A leaf hopper tips about two pivots at its lower rear edge, and the leaves slide out backwards. This member ties the two rear corner posts together at the bottom, just under the stream of leaves.

- The posts are 20 mm square steel tubes with their inner faces 912 mm apart.
- Heights count from the posts' lower ends. The hopper's floor sheet lies from 20 to 21.5 mm up; nothing may stand above it.
- Along the machine there are 23.5 mm between the tailgate's panel and the floor sheet.
- If the hopper jams, each pivot takes up to 1,350 N, 62 mm outside the post's inner face. This bends the post inwards or outwards, and the member must resist it.
- Wet leaves lie against it.
- 200 are built each year.

Room decides the section: 20 mm of height and 23.5 mm of depth. A 20 mm square tube fills it, lies level with the underside of the floor sheet and lets the leaves slide over. It also matches the posts, so the ends butt squarely and can be welded all round.

The pivots bend it with 1350 N × 62 mm = 84 N m. With a 1.5 mm wall and rounded corners the section modulus is 583 mm³, so the stress is 144 MPa even if the rest of the frame takes no share. I choose S355 for the margin over that.

It is sawn square to 912 mm. It needs no holes, because nothing is screwed to it, and the welds close both ends against wet leaves.

CAD program (OpenSCAD, mm):

```openscad
// Hopper sill. X runs across the machine; the origin is the middle of the tube, 10 mm above the posts' lower ends.

$fn = 96;

SMALL = 20;
WALL = 1.5;
HOPPER_Y = 466;
HOPPER_IN = HOPPER_Y - SMALL / 2;
eps = 0.01;


// A square with corner radius r, centred on the origin.
module outline(size, r) {
    offset(r = r)
        square(size - 2 * r, center = true);
}


// Square tube along X.
module tube(size, x0, x1, wall = WALL) {
    translate([x0, 0, 0])
        rotate([90, 0, 90])
            difference() {
                linear_extrude(x1 - x0)
                    outline(size, 2 * wall);
                translate([0, 0, -eps])
                    linear_extrude(x1 - x0 + 2 * eps)
                        outline(size - 2 * wall, wall);
            }
}


module hopper_sill() {
    tube(SMALL, -HOPPER_IN, HOPPER_IN);
}


hopper_sill();
```
